Cartons of 285 to 400 mm width and up to 59 kg are squeezed with 1,750 N against a gripper's fixed jaw, an anodised aluminium plate 940 mm wide and 360 mm high with 10 mm corners, whose bare face is too slippery. Measured down from the plate's top edge, a beam covers its inner face to 75 mm. The opposite jaw closes to 286 mm from the plate, and when it opens, the tips of the tines under the carton draw back to 410 mm from it; the lining for this face is needed 100 times a year, in a dusty hall at 5 to 40 °C.

At rest each jaw holds half the weight, 289 N, on 1,750 N of grip: a friction of 0.17. A further 1 g of upward acceleration doubles that to 0.33. Natural rubber on cardboard should give more, and it also spreads the pressure over an uneven carton.

The travel of the other jaw decides the thickness. Without a lining it stops at 286 mm and misses a 285 mm carton. With more than 10 mm, a 400 mm carton would no longer drop past the tines. 5 mm leaves 4 mm of squeeze at one end and 5 mm of clearance at the other.

The pad is 936 × 280 mm. It starts 3 mm below the beam and stays 2 mm inside the plate's edges, where a passing carton could peel it. It is glued on, so no screw head meets the carton, and laser-cut from sheet with 10 mm corners.

CAD program (CadQuery, mm):

```python
"""Jaw pad. y = 0 lies 42 mm above the top edge of the jaw's plate, x = 0 in its middle; z = 0 is the glued face."""

import cadquery as cq

JAW_L = 940
PAD_T = 5

result = (
    cq.Workplane("XY")
    .center(0, -260)
    .rect(JAW_L - 4, 280)
    .extrude(PAD_T)
    .edges("|Z")
    .fillet(10)
)
```
